- First of two rotors in a small server fan. It moves 5.0 l/s and gives about half of 60 Pa.
- Turns at 9,500 rpm, anticlockwise seen from the inlet.
- Datum: the duct's mid-depth, on the axis.
- Fixed to a steel cup: Ø21 outside, rim at 5.4, floor from 13.5 to 14, outer corner radius 1.5. The floor has three Ø2 holes at radius 6. A rivet head, Ø4.6, stands to 14.4.
- A magnet ring, Ø19.95, goes in through the cup's mouth afterwards.
- Duct radius 18.85 at 4.6, growing to 18.92 at 11.7, then flaring except at the flat sides; the inlet face is at 16.
- The fixed base reaches 3.9, and the rotor can be pushed 0.3 towards it.
- Finished rotor to be balanced within 0.05 g mm.
- Air 0 to 60 °C, UL 94 V-0.
- 300,000 a year.

Moulding the impeller straight over the cup, in PBT-GF30 V0, saves a joint and centres it. Plastic fills the three floor holes as pegs, which carry the torque. A lip, broken by the pockets, closes under the cup's rim and holds it endways.

The hub is 23 mm across at its mouth, and its drafted wall on the cup is 0.9 to 1 mm thick between the blades. It starts at 4.6, so 0.4 mm remains to the base after a full push. Its mouth stays open to Ø20 for the magnet. Twelve pockets there take balancing putty.

Five blades, 0.8 mm thick, reach radius 18.4, which leaves 0.45 to 0.52 mm in the straight bore. Each covers 24° at the tip out of a 72° pitch, so none overlaps the next and the mould opens along the axis without slides. The hub's draft reverses under each blade, where the core forms it. At the tips' 18.3 m/s the spin stress is only about 1530 × 18.3² = 0.5 MPa.

Three sunk gates on the face lie midway between the pegs.

The part in CadQuery (millimetres):

```python
"""Inlet impeller."""

from math import cos, radians, sin, tan
import cadquery as cq

DRAFT = 0.6
DIMPLE_DEPTH = 0.5
PIP_D = 0.8
HUB_R, HUB_FACE, HUB_RIM, HUB_EDGE_R = 11.5, 15.3, 4.6, 0.4
TIP_R, BLADE_TOP = 18.4, 14.6
BLADE_T, CAMBER = 0.8, 0.45  # the blades' section
INLET_BLADES = dict(count=5, first=82, wrap=24, sweeps=(16, 7), leads_at_top=True)  # forward, of the leading and the trailing edge
GATE_R, GATE_ANGLE, GATE_D = 6, 72, 2.4  # three sunk gates in the hub's face
MARK_R, MARK_ANGLE, MARK_DEPTH = 6.8, 12, 0.2
POCKETS, POCKET_ARC, POCKET_R = 12, 20, 10.6  # for balancing putty, in the hub's mouth; each corrects 0.05 g mm
CUP_D, CUP_T, CUP_RIM, CUP_TOP, CUP_BEND_R = 21, 0.5, 5.4, 14, 1
PEG_D = 2
CUP_BORE, CUP_FLOOR = CUP_D - 2 * CUP_T, CUP_TOP - CUP_T
MAGNET_BORE = 18
RIVET_D = 4.6
RIVET_H = 0.4
SHAFT_TOP = CUP_TOP + RIVET_H
SLOPE = tan(radians(DRAFT))


def polar(r, angle):
    return r * cos(radians(angle)), r * sin(radians(angle))


def revolved(profile, arc=360):
    """A solid of revolution about z from (r, z) corners."""
    return cq.Workplane("XZ").polyline(profile).close().revolve(arc, (0, 0, 0), (0, 1, 0))


def disc(d, z0, z1):
    return cq.Workplane("XY", origin=(0, 0, z0)).circle(d / 2).extrude(z1 - z0)


def turned(body, angle):
    return body.rotate((0, 0, 0), (0, 0, 1), angle)


HUB_GATES = [(*polar(GATE_R, GATE_ANGLE + 120 * k), HUB_FACE) for k in range(3)]
PEGS = [polar(GATE_R, GATE_ANGLE + 60 + 120 * k) for k in range(3)]


def blade_stations(wrap, sweeps, leads_at_top, **_):
    """From the foot up: z, the tip's angle behind the leading edge, the sweep, and the twist in radians a mm."""
    span, stations = BLADE_TOP - HUB_RIM, []
    for k in range(7):
        s = 1 - k / 6 if leads_at_top else k / 6
        stations.append((HUB_RIM + span * k / 6, -wrap * s * (1 + CAMBER * (1 - s)), sweeps[0] * (1 - s) + sweeps[1] * s,
                         radians(wrap) * (1 + CAMBER * (1 - 2 * s)) / span))
    return stations


def blade_line(angle, sweep, offset=lambda r: 0, outer=TIP_R + 0.5):
    """Root, middle and tip of a swept line, moved round by offset(r) mm."""
    inner = HUB_R - 0.6
    return [polar(r, angle - sweep * (1 - ((r - inner) / (TIP_R - inner)) ** 1.2) + offset(r) / radians(r)) for r in (inner, (inner + outer) / 2, outer)]


def half_chord(r, twist):
    """Half of a blade's thickness, measured round the axis."""
    return BLADE_T / 2 * (1 + (r * twist) ** 2) ** 0.5


def strip(z, one, other):
    """The outline between two swept lines at height z."""
    return (
        cq.Workplane("XY", origin=(0, 0, z))
        .moveTo(*one[0])
        .threePointArc(one[1], one[2])
        .lineTo(*other[2])
        .threePointArc(other[1], other[0])
        .close()
        .val()
    )


def under_blade(blades):
    """The room under one blade, which the mould's core fills; its free wall leans by 3 degrees."""
    stations = blade_stations(**blades)
    _, top_angle, top_sweep, twist = stations[-1]
    way, sections = 1 if blades["leads_at_top"] else -1, []
    for z, angle, sweep, _ in stations:
        lean = tan(radians(3)) * (BLADE_TOP - z)
        outer = TIP_R + 3 + lean
        wall = blade_line(blades["first"] + top_angle, top_sweep, lambda r: way * (half_chord(r, twist) + 0.2 + lean), outer)
        sections.append(strip(z, blade_line(blades["first"] + angle, sweep, outer=outer), wall))
    return cq.Workplane(obj=cq.Solid.makeLoft(sections))


def hub_mouth():
    """The room inside the hub's lip, with the pockets for balancing."""
    pocket = revolved([(MAGNET_BORE / 2, HUB_RIM), (POCKET_R, HUB_RIM), (POCKET_R, CUP_RIM), (MAGNET_BORE / 2, CUP_RIM)], POCKET_ARC)
    mouth = disc(CUP_BORE, HUB_RIM, CUP_RIM)
    for k in range(POCKETS):
        mouth = mouth.union(turned(pocket, 360 / POCKETS * k - POCKET_ARC / 2))
    return mouth


def cup_body():
    """All that the cup's outside encloses."""
    return disc(CUP_D, CUP_RIM, CUP_TOP).faces(">Z").edges().fillet(CUP_BEND_R + CUP_T)


def impeller(blades):
    """Moulded over the rotor cup: three pegs key it into the cup's floor, and a lip closes under the cup's rim."""
    sections = [strip(z, *[blade_line(blades["first"] + angle, sweep, lambda r: way * half_chord(r, twist)) for way in (-1, 1)])
                for z, angle, sweep, twist in blade_stations(**blades)]
    blade = cq.Workplane(obj=cq.Solid.makeLoft(sections)).intersect(
        cq.Workplane("XY").circle(TIP_R).circle(CUP_D / 2).extrude(HUB_FACE)
    )

    # under a blade the hub's draft runs the other way
    lean = SLOPE * (HUB_FACE - HUB_RIM)
    pad = revolved(
        [(0, HUB_RIM), (HUB_R + 0.02, HUB_RIM), (HUB_R + 0.02 + lean, HUB_FACE), (0, HUB_FACE)]
    ).intersect(under_blade(blades))

    part = revolved([(0, HUB_RIM), (HUB_R, HUB_RIM), (HUB_R - lean, HUB_FACE), (0, HUB_FACE)])
    part = part.faces(">Z").edges().fillet(HUB_EDGE_R)
    for tool in (blade, pad):
        for k in range(blades["count"]):
            part = part.union(turned(tool, 360 / blades["count"] * k))

    part = part.cut(cup_body()).cut(hub_mouth()).cut(disc(RIVET_D, CUP_TOP, SHAFT_TOP))
    part = part.union(
        cq.Workplane("XY", origin=(0, 0, CUP_FLOOR)).pushPoints(PEGS).circle(PEG_D / 2).extrude(CUP_TOP - CUP_FLOOR)
    )

    # Dimples, each with the pip that its gate leaves
    dimple = revolved([(0, 0), (0, -0.1), (PIP_D / 2, -0.1), (PIP_D / 2 + 0.05, -DIMPLE_DEPTH), (GATE_D / 2 - 0.1, -DIMPLE_DEPTH), (GATE_D / 2, 0)])
    for place in HUB_GATES:
        part = part.cut(dimple.translate(place))

    # pad for the cavity's mark
    mark = disc(GATE_D, HUB_FACE - MARK_DEPTH, HUB_FACE + MARK_DEPTH)
    return part.cut(mark.translate((*polar(MARK_R, MARK_ANGLE), 0)))


result = impeller(INLET_BLADES)
```
